- Purpose: hold the outer ring of a drive's output bearing in its chassis, carry the output's shaft seal, and keep the gear's grease in.
- z = 0 on the chassis's outer face, positive outward; x and y from the output axis, y up, and x to the left as one looks at the face from outside. Angles run from x toward y.
- Chassis bore 66 mm; the bearing's outer ring lies in it, 2.5 mm below the face.
- Six M3 threads in the face on a 76 mm circle, at 135, 45, 0, -45, -90 and -135 degrees.
- Output: 55 mm diameter, turning. Its seal is 55 × 62 × 4.
- The cover's inner skin is at z = 3.3, and above the axis, where its wall leans inward, at y = 35 by z = 2.8. A sliding stop works in the region x below -36.
- Load: 14 Nm of tilt through the bearing, reversing.
- Quantity: 200 a year.

There is 3.3 mm between chassis and cover, so this is a thin flange with a pilot. The flange ends at z = 2.8. It stands 0.15 mm off the chassis, so the six screws press the pilot's end on the bearing's ring and not on the housing. A tilt of 14 Nm across 66 mm is only 0.2 kN, which they hold easily.

The screws are countersunk, because heads would meet the cover. Their cones take 1.7 mm of the flange's 2.65 mm, and that is why I take 7075 here.

The 65.95 mm pilot has a groove, 64.4 mm across, for a 1 mm O-ring, which the bore squeezes by a fifth. The 62 mm bore takes the pressed seal.

Two flats finish the outline of 85 mm: one at y = 34.6 under the cover, one at x = -35.8 for the stop. It is turned from tube, then flats and screw holes are milled.

The model, in CadQuery:

```python
"""Bearing ring. Here z = 0 lies 37.5 mm inside the chassis's outer face, and outward is -z; x and y are the brief's."""

import math
import cadquery as cq

CLEAR = {2: 2.4, 3: 3.4, 4: 4.5, 5: 5.5, 6: 6.6, 8: 8.5}
COUNTERSINK = {3: 6.72, 4: 8.96, 5: 11.2}  # ISO 10642 heads
running = 0.05  # comes off every pilot
pinch = 0.15  # a bearing's retainer stands so far off its seat, and so bears on the ring
flat_top = 34.6  # every round piece inside ends here, under the cover
chassis_far = -37.5
barrel_radius = 42.5
ring_angles = (135, 45, 0, -45, -90, -135)
ring_circle = 76
bearing_d = 66
bearing_far = -35
ring_far = -40.3
seal_d = 62
stop_wall = -35.8
stop_back = -55.5


def polar(radius, angle):
    return radius * math.cos(math.radians(angle)), radius * math.sin(math.radians(angle))


def circle_of(diameter, angles):
    return [polar(diameter / 2, a) for a in angles]


def block(x0, x1, y0, y1, z0, z1):
    return cq.Workplane("XY", origin=(x0, y0, z0)).box(x1 - x0, y1 - y0, z1 - z0, centered=False)


ring_bolts = circle_of(ring_circle, ring_angles)
groove_z, groove_d = bearing_far - 1.2, bearing_d - 1.6
pilot_radius = (bearing_d - running) / 2
bearing_ring_profile = [
    (seal_d / 2, bearing_far),
    (pilot_radius, bearing_far),
    (pilot_radius, groove_z + 0.65),
    (groove_d / 2, groove_z + 0.65),
    (groove_d / 2, groove_z - 0.65),
    (pilot_radius, groove_z - 0.65),
    (pilot_radius, chassis_far - pinch),
    (barrel_radius, chassis_far - pinch),
    (barrel_radius, ring_far + 0.4),
    (barrel_radius - 0.4, ring_far),
    (seal_d / 2 + 0.3, ring_far),
    (seal_d / 2, ring_far + 0.3),
]

ring = (
    cq.Workplane("XZ")
    .polyline(bearing_ring_profile)
    .close()
    .revolve(360, (0, 0), (0, 1))
    .cut(block(-60, 60, flat_top, 70, -60, 60))
)

# the outer face looks along -z, so its y runs the other way
outer_face = cq.Plane(origin=(0, 0, ring_far), xDir=(1, 0, 0), normal=(0, 0, -1))
ring = (
    ring.copyWorkplane(cq.Workplane(outer_face))
    .pushPoints([(x, -y) for x, y in ring_bolts])
    .cskHole(CLEAR[3], COUNTERSINK[3], 90, depth=chassis_far - ring_far)
)

ring = ring.cut(block(stop_back, stop_wall, -barrel_radius, barrel_radius, ring_far, chassis_far))  # the stop pin's way

result = ring
```
